- Under the glass of a laser scriber's suction table, this tray catches silicon grit and stops the beam where it runs off the cell. The operator draws it out by hand each shift.
- Datum: the chamber's middle and floor.
- Chamber: 218 mm square, corner radius 11 mm, flat floor.
- Way out: a slot through the left wall, 218 mm wide and 10 mm high from the floor, all four corners 3.5 mm radius. The wall's outer face is 125 mm from the middle; there a separate front plate, fixed to the tray, shuts the slot.
- Cells: up to 210 mm square, central, their underside 29 mm above the floor.
- Beam: 30 W at 1,064 nm, focused to about 25 µm at the cell and some 2.2 mm wide near the floor. It may fire up to 1.5 mm past the cell's edge. The control opens it only while the nozzle is over the tray. People stand nearby in goggles, so no mirror-like reflection.
- Suction acts equally on both faces.
- 120 a year.

One sheet does both jobs, because the place where grit falls is also where the beam lands. By then the spot has spread from 25 µm to 2.2 mm, so it is (2.2 / 0.025)² = about 7,700 times weaker. The surface is etched matt and hard anodised dark, to absorb the light and scatter the rest.

- The tray is 216 mm wide, which leaves 1 mm on each side in the slot. It reaches 108 mm from the middle, 3 mm past the largest cell, and so, except in the corners, catches the whole spot: 1.5 + 2.2 / 2 = 2.6 mm.
- Three sides are bent up 8 mm to hold the grit, and pass the 10 mm slot: the end with 2 mm to spare, the two sides, under its rounded upper corners, with 0.9 mm. The fourth is left open for the front plate.
- The upright sides stop 10 mm short of the two inner corners. A square corner there would strike the chamber's 11 mm radius. This leaves both corners open, so the tray must be carried level, and is emptied over one of them.
- In these corners the floor ends 105 mm from the middle, level with the largest cell's edge. A beam 1.5 mm past that edge misses the tray by 0.4 mm and strikes the chamber's plain aluminium, which may throw it back. In the two outer corners the tray goes on, but above the slot the chamber's 11 mm radius overhangs it: a beam 1.5 mm past both edges is (106.5 − 98) × √2 = 12 mm from that radius's centre, and strikes plain aluminium too. No tray can catch a beam that strikes that radius above it, so the control's designer is asked to leave all four corners out of its outline of the tray before the laser is used: where the beam is more than 96 mm from the middle both ways, it must shut off 2 mm inside the edge of a 210 mm cell, at 103 mm. The spot then reaches 103 + 2.2 / 2 = 104.1 mm, still on the tray's floor, and at most (103 − 98) × √2 + 1.1 = 8.2 mm from the radius's centre, clear of the overhang. A line less than 9 mm from such a cell's edge therefore stops 2 mm short at both ends.

It is laser cut from 1.5 mm 5052, which bends without cracking at a 1.5 mm inside radius and takes the anodising. At 120 a year a drawing tool wouldn't pay.

The part in FreeCAD (millimetres):

```python
"""Dust tray. The dust store: the grit drops into it from the glass. Matt and dark, it is the beam stop too."""

import math

import FreeCAD as App
import Part
from FreeCAD import Vector

SHEET = 1.5
BEND_R = 1.5
TABLE = 250
CHAMBER = 218
CHAMBER_R = 11
DUST_TRAY_H = 8
DUST_TRAY_PLAY = 1

side, end = CHAMBER / 2 - DUST_TRAY_PLAY, CHAMBER / 2 - CHAMBER_R
flat = side - SHEET - BEND_R


def folded(y0, y1, t=SHEET, r=BEND_R):
    """Bent sheet: the bend and the upright wall at the +x side, from y0 to y1."""
    def on_bend(radius, angle):
        a = math.radians(angle)
        return Vector(flat + radius * math.cos(a), y0, t + r + radius * math.sin(a))

    outside = [on_bend(r + t, a) for a in (-90, -45, 0)]
    inside = [on_bend(r, a) for a in (0, -45, -90)]
    top_outside = Vector(side, y0, DUST_TRAY_H)
    top_inside = Vector(side - t, y0, DUST_TRAY_H)
    section = Part.Wire([
        Part.Arc(*outside).toShape(),
        Part.LineSegment(outside[-1], top_outside).toShape(),
        Part.LineSegment(top_outside, top_inside).toShape(),
        Part.LineSegment(top_inside, inside[0]).toShape(),
        Part.Arc(*inside).toShape(),
        Part.LineSegment(inside[-1], outside[0]).toShape(),
    ])
    return Part.Face(section).extrude(Vector(0, y1 - y0, 0))


# In the corners the control must shut the beam off at 103 from the middle, so that the whole spot lands on this floor
floor = Part.makeBox(TABLE / 2 + flat, 2 * flat, SHEET, Vector(-TABLE / 2, -flat, 0))
end_wall = folded(-end, end)
left_wall = folded(-end, TABLE / 2).rotated(Vector(0, 0, 0), Vector(0, 0, 1), 90)
right_wall = folded(-TABLE / 2, end).rotated(Vector(0, 0, 0), Vector(0, 0, 1), -90)
tray = floor.multiFuse([end_wall, left_wall, right_wall]).removeSplitter()

result = tray
Part.show(result)
```
